A 1,400 mm wide conveyor belt slides on nine lengthwise steel strips, each capped with a clip-on plastic wear strip 3 mm thick. This part ties the conveyor's two side frames together and holds the strips up. Heights are from the floor.

- The side frames' inner faces are 1,418 mm apart. Each has two holes for M8 screws, at 960 and 1,000 mm.
- The strips' undersides lie at 1,012.5 mm. They are 38 mm wide, 160 mm apart, with one in the middle, and are held by M6 countersunk screws from above.
- The belt returns underneath, with its upper face at 905 mm.
- Someone clearing a jam may kneel on the belt: 1 kN at mid-span, with no more than 2 mm of sag.
- Drips of syrup and water.
- 780 a year, all interchangeable.

Sag decides this part. A flat bar of 6061-T6, 19.05 × 76.2 mm, is set on edge. Under 1 kN at mid-span, taken as simply supported, it sags 1.2 mm and sees 19 MPa. Half the height would sag eight times as much. Its lower edge stands at 936 mm, 31 mm clear of the returning belt.

The bar comes in this section, so the work is to saw it to 1,418 mm, drill and tap. Each end has two M8 threads, 30 mm deep and 40 mm apart. Two screws keep the bar upright and stiffen the corner, so the frames stay square without braces.

The top edge has nine M6 threads, 15 mm deep, at the strips' pitch. Every bar gets all nine, even where a strip isn't screwed down, so that one part fits every place. Anodising protects it from the drips.

The model, in build123d:

```python
"""Table bar."""

import math
from build123d import *

SLAB = 19.05
PITCH = {3: 0.5, 4: 0.7, 5: 0.8, 6: 1, 8: 1.25, 10: 1.5, 12: 1.75, 16: 2, 24: 3}
BELT_Z = 1035
BELT_T = 10
TABLE_W = 1400
BELT_SIDE = 9
TABLE_IN = TABLE_W / 2 + BELT_SIDE
STRIP_T = 9.525
WEAR_T = 3
BAR_H = 76.2
BAR_HOLES = (960, 1000)
BAR_TOP = BELT_Z - BELT_T - WEAR_T - STRIP_T
TABLE_STRIPS = tuple(range(-640, 641, 160))
Y = Vector(0, 1, 0)
Z = Vector(0, 0, 1)
BOTH, CUT = (1, -1), Mode.SUBTRACT


def on(point, way=Z, x_dir=None):
    """A place whose z points the given way."""
    return Plane(origin=point, x_dir=x_dir, z_dir=way).location


def spots(points, way=Z):
    return [on(point, way) for point in points]


def block(x0, x1, y0, y1, z0, z1, mode=Mode.ADD):
    with Locations(((x0 + x1) / 2, (y0 + y1) / 2, (z0 + z1) / 2)):
        Box(abs(x1 - x0), abs(y1 - y0), abs(z1 - z0), mode=mode)


def drill(where, d, depth):
    with Locations(*where):
        Cylinder(d / 2, depth, align=(Align.CENTER, Align.CENTER, Align.MAX), mode=CUT)


def point_depth(d):
    return d / 2 / math.tan(math.radians(59))


def blind(where, d, depth):
    """Holes that end in the drill's point."""
    drill(where, d, depth)
    with Locations(*[spot * Pos(0, 0, -depth) * Rot(180, 0, 0) for spot in where]):
        Cone(d / 2, 0, point_depth(d), align=(Align.CENTER, Align.CENTER, Align.MIN), mode=CUT)


def tap(where, m, depth):
    """Blind threads, drilled three pitches deeper."""
    blind(where, m - PITCH[m], depth + 3 * PITCH[m])
    drill(where, m, depth)


inside = TABLE_IN
strips = TABLE_STRIPS

with BuildPart() as bar:
    block(-SLAB / 2, SLAB / 2, -inside, inside, BAR_TOP - BAR_H, BAR_TOP)
    tap([on((0, side * inside, z), side * Y) for side in BOTH for z in BAR_HOLES], 8, 30)
    tap(spots([(0, y, BAR_TOP) for y in strips]), 6, 15)

result = bar.part
```
